This upright post carries a drone's camera from behind. Its front holds the roll motor, on four M3 screws on a 30 mm circle, with leads passing through the motor's hollow shaft; the motor's axis is the datum. A stop pin with an M4 thread stands on the front, 31 mm above the axis. A controller board sits on the back, its M3 holes 32 mm apart across and 52 mm in height, centred 67 mm up. Two sheet arms hold the post by its sides, 50.8 mm apart, between 48 and 93 mm up, and a plate lies 110 mm up. The motor carries 1.1 kg centred 100 mm ahead of the post, and a landing multiplies that by 2.5. Any flexing blurs the picture. 100 a year are needed.

The overhung camera bends the post with 1.1 × 9.81 × 2.5 × 0.1 = 2.7 N m. Strength is easy here, and stiffness decides. I saw the post from 50.8 × 12.7 mm box tube with 1.6 mm walls, in 6061-T6. A flat bar of the same width and weight would be 3.8 mm thick and over 20 times less stiff.

- It runs from 20 mm below the axis to 99 mm above, which takes in the motor's screws, the board and the arms.
- Screw heads sit inside the tube, against the wall that they clamp. Opposite each one, a 6.5 or 8.5 mm hole lets head and driver through, so no screw squeezes the tube flat.
- A 9 mm hole through both walls takes the leads, and there is a 22 mm window behind the board.
- Each side has three 3.3 mm rivet holes, 28 mm from first to last. The outer two take about 48 N each from the bending.

It is drilled wall by wall in a jig, then anodised.

CAD program (CadQuery, mm):

```python
"""Hanger. The post that carries the roll motor on its front and the controller on its back. The roll motor's axis is y, and the origin lies on it, 117.9 mm ahead of the post's front."""

import math
import cadquery as cq

M3_CLEAR, M4_CLEAR = 3.4, 4.5
M3_ACCESS, M4_ACCESS = 6.5, 8.5  # a button head passes
RIVET_HOLE = 3.3
THICK = 1.9
ROLL_STOP_R = 31
DRIVE_H = 26
DRIVE_BASE_PCD = 30
DRIVE_HOLE = 9
YOKE_Y = 90
HANGER_Y = YOKE_Y + THICK + DRIVE_H
HANGER_W, HANGER_D, HANGER_WALL, HANGER_Z = 50.8, 12.7, 1.6, (-20, 99)  # 2 x 1/2 inch box tube, with a gusseted arm riveted to each side
HANGER_BACK_Y, HANGER_WINDOW = HANGER_Y + HANGER_D, 22
HANGER_RIVETS = [(HANGER_Y + HANGER_D / 2, z) for z in (55, 69, 83)]
CONTROLLER_Z, CONTROLLER_SCREWS = 67, (52, 32)


def polar(radius, angle):
    return radius * math.cos(math.radians(angle)), radius * math.sin(math.radians(angle))


def corners(x, y):
    return [(sx * x, sy * y) for sy in (-1, 1) for sx in (-1, 1)]


def bolt_circle(diameter, count=4, start=45):
    return [polar(diameter / 2, start + k * 360 / count) for k in range(count)]


CONTROLLER_PLACES = [(x, CONTROLLER_Z + z) for z, x in corners(CONTROLLER_SCREWS[0] / 2, CONTROLLER_SCREWS[1] / 2)]
HANGER_THROUGH = [(DRIVE_HOLE, [(0, 0)]), (HANGER_WINDOW, [(0, CONTROLLER_Z)])]
HANGER_FRONT = [(M3_CLEAR, bolt_circle(DRIVE_BASE_PCD)), (M4_CLEAR, [(0, ROLL_STOP_R)]), (M3_ACCESS, CONTROLLER_PLACES)]
HANGER_BACK = [(M3_ACCESS, bolt_circle(DRIVE_BASE_PCD)), (M4_ACCESS, [(0, ROLL_STOP_R)]), (M3_CLEAR, CONTROLLER_PLACES)]

bottom, top = HANGER_Z
hanger = (
    cq.Workplane("XY", origin=(0, HANGER_Y + HANGER_D / 2, bottom))
    .rect(HANGER_W, HANGER_D)
    .rect(HANGER_W - 2 * HANGER_WALL, HANGER_D - 2 * HANGER_WALL)
    .extrude(top - bottom)
)
for y, holes in ((HANGER_Y, HANGER_FRONT), (HANGER_BACK_Y - HANGER_WALL, HANGER_BACK)):
    for d, places in holes + HANGER_THROUGH:
        hanger = hanger.cut(
            cq.Workplane("XZ", origin=(0, y, 0)).pushPoints(places).circle(d / 2).extrude(-HANGER_WALL)
        )
hanger = hanger.cut(
    cq.Workplane("YZ").pushPoints(HANGER_RIVETS).circle(RIVET_HOLE / 2).extrude(HANGER_W, both=True)
)

result = hanger
```
